- Job: middle of a servo's case, round the motor and the electronics; it must draw off the heat of both, 3.5 W when holding.
- Datum: case centre; z from the case floor. The piece fills z 4.5 to 21.0 in a case of 40.7 × 20.16 mm.
- Motor: 17 mm across, axis y −9.75, z 2.6 to 19.6.
- Above: a gear deck enters down to z 19.6. Its outline lies 1.1 mm inside the case and clears the screw axes by a radius of 2.35 mm.
- Below: a control board, 15.8 mm wide, y −0.9 to 17.9, is pressed up against the piece at z 4.5. The bottom cover's ribs rise 0.8 mm into it, at the motor end at x ±4.3, y −19.05 to −18.25, and along both long sides at x ±7.98 to ±8.78, y 3, 7.5 and 12; each is 1 mm wide.
- Inside: a sensor board 15 mm wide, y 6.0 to 16.2.
- Four 2 mm screws pass at (±8.13, ±18.4) and clamp the stack.
- Quantity: 50,000 a year.

Heat decides the material. Nylon 1.2 mm thick round the motor would cost some 20 K at 3.5 W; aluminium costs almost nothing and spreads the heat over the sleeve's whole outside. Nearly everything runs straight through in z, so I extrude 6063 and saw it to 16.5 mm.

The section has a 17.2 mm motor pocket, which leaves 0.1 mm all round for thermal paste, and a bay for the electronics with walls of 1.2 mm. Toward the end wall the pocket opens into a mouth 11.6 mm wide, where two of the bottom cover's ribs enter. The pocket's ring and the lugs at the other end also give the control board its seat.

An extruded opening of this size varies by about 0.2 mm either way, which could take up the whole gap round the motor, so the pocket is extruded at 16.6 mm and bored to 17.2. The 2.2 mm screw holes are machined afterwards too, and so is a recess 1.5 mm deep at the top for the gear deck. The recess leaves a wall of 1.05 mm, 0.05 mm clear of the deck, and 0.1 mm under it, so the outer rim and the screw lugs carry the clamping force.

The part in CadQuery (millimetres):

```python
"""Sleeve."""

import cadquery as cq

LENGTH = 40.7
WIDTH = 20.16
CORNER_R = 1.2
Z_SLEEVE = 4.5
Z_DECK = 21.0
SCREW_INSET, SCREW_HOLE = 1.95, 2.2
SCREW_X, SCREW_Y = WIDTH / 2 - SCREW_INSET, LENGTH / 2 - SCREW_INSET
CORNERS = [(sx * SCREW_X, sy * SCREW_Y) for sx in (-1, 1) for sy in (-1, 1)]
SLEEVE_WALL, POCKET_D, LUG_R = 1.2, 17.2, 2.6  # thermal paste fills the gap round the motor
POCKET_MOUTH = 11.6  # the motor pocket is open toward the end wall
REBATE_WALL, REBATE_LUG_R, REBATE_R = 1.05, 2.3, 1.6  # seat of the deck
STAGES = [(0.3, 10, 51, 0.42, 0.06), (0.3, 12, 49, 0.5, 0.03), (0.3, 12, 49, 0.5, 0.02), (0.4, 13, 42, 0.4, 0.02)]
CENTRES = [module * (pinion + wheel) / 2 for module, pinion, wheel, *_ in STAGES]
Y_OUTPUT = 10.4
Y_MIDDLE = Y_OUTPUT - CENTRES[3]
Y_MOTOR = Y_MIDDLE - CENTRES[0]
Z_PLATE = 19.6


def level(z):
    return cq.Workplane("XY", origin=(0, 0, z))


def room_face(inset, lug_r, corner_r):
    """The inside of the case between the four screw bosses."""
    return (
        cq.Sketch()
        .rect(WIDTH - 2 * inset, LENGTH - 2 * inset)
        .push(CORNERS)
        .circle(lug_r, mode="s")
        .reset()
        .clean()
        .vertices()
        .fillet(corner_r)
        .reset()
    )


def bay_face():
    """The electronics bay with lugs in the two corners away from the motor."""
    ring_r = POCKET_D / 2 + SLEEVE_WALL
    return (
        cq.Sketch()
        .rect(WIDTH - 2 * SLEEVE_WALL, LENGTH - 2 * SLEEVE_WALL)
        .push([(x, y) for x, y in CORNERS if y > 0])
        .circle(LUG_R, mode="s")
        .reset()
        .push([(0, Y_MOTOR)])
        .circle(ring_r, mode="s")
        .reset()
        .push([(0, Y_MOTOR - LENGTH / 2)])
        .rect(WIDTH, LENGTH, mode="s")
        .reset()
        .clean()
        .vertices()
        .fillet(0.8)
        .reset()
    )


height = Z_DECK - Z_SLEEVE
case = level(Z_SLEEVE).rect(WIDTH, LENGTH).extrude(height).edges("|Z").fillet(CORNER_R)
bay = level(Z_SLEEVE).placeSketch(bay_face()).extrude(height)
pocket = level(Z_SLEEVE).center(0, Y_MOTOR).circle(POCKET_D / 2).extrude(height)
mouth = (
    level(Z_SLEEVE)
    .center(0, SLEEVE_WALL + 1.0 - LENGTH / 2)
    .rect(POCKET_MOUTH, 2.0)
    .extrude(height)
    .edges("|Z")
    .fillet(0.9)
)
screws = level(Z_SLEEVE).pushPoints(CORNERS).circle(SCREW_HOLE / 2).extrude(height)
rebate = (
    level(Z_PLATE - 0.1)
    .placeSketch(room_face(REBATE_WALL, REBATE_LUG_R, REBATE_R))
    .extrude(Z_DECK - Z_PLATE + 0.1)
)

result = case.cut(bay).cut(pocket).cut(mouth).cut(screws).cut(rebate)
```
